Underside and lower back of an operator's console, to be taken off when the screen or a switch is changed.

Datum: front edge, deck surface, middle of the console.
- The opening runs from (6, 3) back to (112, 3), then up the back to (140, 75). It is 204 mm wide between two end plates.
- Two bars lie across it, 24 and 96 mm from the front, undersides 5 mm above the deck. Each has M4 threads 20 and 60 mm either side of the middle. The outer ones hold this part; screws from below the deck pass through it into the inner ones.
- Cables pass through the back in two M16 glands, at 80 mm to one side and 60 mm to the other. Their nuts are 22 mm across flats.
- A tug on a cable must not reach the terminals.
- 200 a year.

Floor and back meet along one line, so one sheet with one bend closes both. The space under the bars is 2 mm, from 3 to 5 mm above the deck, and that sets the thickness. I take 5052, laser-cut and bent up by 69 degrees with a 2 mm inside radius. The upright back also stiffens the floor.

It is 203 mm wide, which leaves 0.5 mm at each end plate, so it drops out even when the paint is thick.

Eight 5 mm holes match the bars' threads: four for its own screws and four that let the deck's screws through. The glands sit in two 16.5 mm holes, 10 mm above the middle of the back. They clamp the cables to this plate, so a tug ends there, and glands and base come away together.

CAD program (CadQuery, mm):

```python
"""Console base."""

import math
import cadquery as cq

console_half = 110
console_side = [(6, 3), (112, 3), (140, 75), (113, 153), (73, 153), (0, 22)]
console_cheek = 8
console_floor = 2
console_bars, console_screw_y, console_hold_y = (24, 96), 60, 20
console_glands = (-80, 60)

console_holds = [(x, s * console_hold_y) for x in console_bars for s in (-1, 1)]


def face_plane(a, b, x_dir):
    """The console's face between two corners of its side outline, z outward."""
    (x0, z0), (x1, z1) = console_side[a], console_side[b]
    return cq.Plane(origin=((x0 + x1) / 2, 0, (z0 + z1) / 2), xDir=x_dir, normal=(z1 - z0, 0, x0 - x1))


gland_plane = face_plane(1, 2, (0, 1, 0))
console_room, bar_z = console_half - console_cheek, console_side[0][1] + console_floor
console_screws = [(x, s * console_screw_y) for x in console_bars for s in (-1, 1)]


def short_of(a, b, gap):
    """The point of the side outline that lies gap past corner a, on the way to b."""
    start, end = cq.Vector(*console_side[a]), cq.Vector(*console_side[b])
    return (start + (end - start).normalized() * gap).toTuple()[:2]


def make_console_base():
    start, corner, end = short_of(0, 1, 4), console_side[1], short_of(2, 1, 0.5)
    slope = math.atan2(end[1] - corner[1], end[0] - corner[0])
    inner = (corner[0] - console_floor * math.tan(slope / 2), bar_z)
    inner_end = (end[0] - console_floor * math.sin(slope), end[1] + console_floor * math.cos(slope))

    # the bent floor
    base = (
        cq.Workplane("XZ")
        .polyline([start, corner, end, inner_end, inner, (start[0], bar_z)])
        .close()
        .extrude(console_room - 0.5, both=True)
    )
    base = base.edges(cq.selectors.NearestToPointSelector((inner[0], 0, inner[1]))).fillet(console_floor)
    base = base.edges(cq.selectors.NearestToPointSelector((corner[0], 0, corner[1]))).fillet(2 * console_floor)

    # screw holes, then glands
    base = (
        base.copyWorkplane(cq.Workplane("XY", origin=(0, 0, bar_z)))
        .pushPoints(console_screws + console_holds)
        .hole(5, console_floor)
    )
    return (
        base.copyWorkplane(cq.Workplane(gland_plane))
        .pushPoints([(y, 10) for y in console_glands])
        .hole(16.5, console_floor)
    )


result = make_console_base()
```
